- 600 of these are needed a year, two for each warehouse robot. Each seats a rear castor under the end of a cross beam.
- Datum: the castor's swivel axis.
- Castor plate: 100 mm lengthwise by 80 across the robot, four M8 holes at 80 x 60. The castor's twin wheels, 60 mm wide over both, hide two of the holes from below while they trail lengthwise; turned a quarter, they clear all four.
- Beam: an upright steel plate 19 mm thick that runs across the robot, centred over the axis. Its lower edge begins at a step 42 mm inboard and ends 36 mm outboard.
- The joint to the beam is permanent; the castor must come off.
- Load: up to 2.65 kN upward, with the wheel trailing 20 mm in any direction.

The beam crosses the middle of the castor, so the pad overhangs it evenly to front and rear. It is a laser-cut S355 plate, 104 x 84 x 10 mm, with its corners rounded to 8.

The 84 mm lie along the beam: the inboard edge meets the beam's step, and 6 mm stay free beyond its outer end for the weld. The 104 mm cover the castor's plate with 2 mm to spare at each end.

The holes are plain, 9 mm for M8. The bolts drop in from above and take nuts underneath, so no key has to pass the wheels. M8 threads in the pad would do too: with the castor turned a quarter, the wheels end 30 mm from the axis and the screws stand at 40.

With the wheel trailing forward, three quarters of the load, 2 kN, can enter at the front pair of bolts, 30.5 mm from the beam's face. That is 61 N m on 84 x 10² / 6 = 1,400 mm³, or 43 MPa.

CAD program (build123d, mm):

```python
"""Rear pad."""

from build123d import *

SIDES = (-1, 1)  # left, right
CLEAR = {3: 3.4, 4: 4.5, 5: 5.5, 6: 6.6, 8: 9, 10: 11}  # ISO 273 clearance holes
CASTOR_HOLES = (60, 80)
CASTOR_PAD = (84, 104, 10)
REAR_PAD = (104, 84)  # lengthwise, as the castor's plate lies, and across the robot


def grid(length, width):
    return [(a * length / 2, b * width / 2) for a in SIDES for b in SIDES]


def through_holes(diameter, points):
    with Locations(*points):
        Hole(diameter / 2)


def rear_pad_outline():
    with BuildSketch() as pad:
        RectangleRounded(*REAR_PAD, 8)
    return pad.sketch


REAR_PAD_HOLES = grid(*CASTOR_HOLES[::-1])  # bolted from above; the wheels lie under two of them while they trail lengthwise

with BuildPart() as pad:
    extrude(rear_pad_outline(), amount=CASTOR_PAD[2])
    through_holes(CLEAR[8], REAR_PAD_HOLES)

result = pad.part
```
